A fixed axle carries the idler pulley of a belt axis on two bushes with a 15 mm bore, together 59.8 mm long, and is itself shifted to tighten the belt. Measured from its middle, the housing's cheeks run from 30 to 49.5 mm on both sides, with nut seats at 40.5 mm; it slides in a slot 15.1 mm wide in one cheek and 13.1 mm in the other, two M6 screws pull it along the slots at ±35.2 mm, and M12 thin nuts on 2.5 mm washers lock it. The bearings sit 8.5 mm either side of the middle and pass on up to 3,300 N in all; one is needed for each of 1,000 axes a year.

The load goes from the bearings to the tension screws: 1,650 N x (35.2 − 8.5) mm = 44 Nm. On a 14.96 mm round that is 134 MPa, so plain free-cutting steel will do. It is turned from bar, milled, cross tapped and zinc plated.

The axle has to be pushed in through one cheek and must not turn, or its M6 cross threads would miss the screws. So flats 13 mm apart start 29.8 mm from the middle and run to the thread at one end. They slide in the narrow slot, and the round part fills the wide one.

M12 ends start at a shoulder 40 mm out, just below the nut seats, so the nuts clamp the cheeks and not the axle. At 98 mm long it stays 0.5 mm inside the housing's face on each side.

CAD program (CadQuery, mm):

```python
"""Return axle. Its flats line the cross threads up with the tension screws. A nut on each end draws the cheeks onto the spacers, which squares and locks it."""

import cadquery as cq

HEAD_ROOM = 60
AXLE_D = 15
AXLE_L = 98
AXLE_PLAY = 0.04
AXLE_FLATS = 13
AXLE_THREAD_D = 12
AXLE_SHOULDER = 40
SPACER_PLAY = 0.1
TENSION_Y = 35.2


def turned(points):
    """The half section, (radius, z), of a round piece."""
    return cq.Workplane("XZ").polyline(points).close()


AXLE_FLATS_FROM = HEAD_ROOM / 2 - 2 * SPACER_PLAY

r, end = (AXLE_D - AXLE_PLAY) / 2, AXLE_THREAD_D / 2
half = [(r, AXLE_SHOULDER - 1), (r - 1, AXLE_SHOULDER), (end, AXLE_SHOULDER), (end, AXLE_L / 2 - 1), (end - 1, AXLE_L / 2), (0, AXLE_L / 2)]
axle = turned([*half, *[(u, -z) for u, z in reversed(half)]]).revolve(360, (0, 0, 0), (0, 1, 0))

flats = (
    cq.Workplane("XY", origin=(0, 0, -AXLE_FLATS_FROM))
    .rarray(1, AXLE_FLATS + AXLE_D, 1, 2)
    .rect(AXLE_D, AXLE_D)
    .extrude(-AXLE_L)
)
cross_holes = (
    cq.Workplane("YZ")
    .rarray(1, 2 * TENSION_Y, 1, 2)
    .circle(3)
    .extrude(AXLE_D, both=True)
)

result = axle.cut(flats).cut(cross_holes)
```
